How do we hold a thin brass letter plate on its iron frame, with nothing for an envelope to catch on? Two of these fasteners do it in every scale.

The frame's flat top is the datum. At each fastening point it has a blind seat, 5.00 mm in bore and 6 mm deep, with a 3 mm hole going on below. A removable bearing's shank stands in that hole and ends 7 mm below the datum, and must be left free. The plate is 0.8 mm thick, with a 3 mm hole countersunk at 90° to 4 mm at its upper face.

The plate carries 4.5 N, sometimes right at its edge, and gets lifted when people pick up the 1.24 kg scale by it. It never has to come off. The fastener's top is in full view beside polished brass. Quantity: 4,000 a year.

As the plate stays on for good, a rivet with its own foot does the job, and no screw slot shows. I turn it from C260 brass, which spreads without cracking and matches the plate.

The foot is 5.01 mm in diameter and 6 mm long, knurled, with a 0.3 mm chamfer to lead it in. Grey iron won't bear a heavy press fit, so the interference is only 0.01 mm and the knurl adds grip. The foot rests on the floor of its seat, so hammering goes into solid iron, and it ends 1 mm above the bearing's shank.

The 3 mm tail goes up through the plate. I turn it straight and 1.3 mm long, so that it first stands 0.5 mm proud; the program draws it as riveted. It is peened into the countersink, where it fills the 4 mm cone, and is dressed flush. Filling the cone takes 0.19 mm of the tail's length, which leaves about 0.3 mm to dress off. The cone holds the plate down without a head standing proud.

CAD program (OpenSCAD, mm):

```openscad
// Plate stud, drawn as riveted. It is turned with a straight tail, 1.3 mm long.

$fn = 96;

IRON_TIGHT = 0.01;
LEAD_IN = 0.3;
PLATE_T = 0.8;
STUD_D = 5;
STUD_L = 6;
RIVET_D = 3;
RIVET_SINK = 0.5;
EPS = 0.01;

// The shank is knurled; the tail is peened into the plate's countersink and dressed flush
module shank() {
    r = (STUD_D + IRON_TIGHT) / 2;
    rotate_extrude()
        polygon([
            [0, -STUD_L],
            [r - LEAD_IN, -STUD_L],
            [r, -STUD_L + LEAD_IN],
            [r, 0],
            [0, 0],
        ]);
}

module tail() {
    rotate_extrude()
        polygon([
            [0, -EPS],
            [RIVET_D / 2, -EPS],
            [RIVET_D / 2, PLATE_T - RIVET_SINK],
            [RIVET_D / 2 + RIVET_SINK, PLATE_T],
            [0, PLATE_T],
        ]);
}

union() {
    shank();
    tail();
}
```
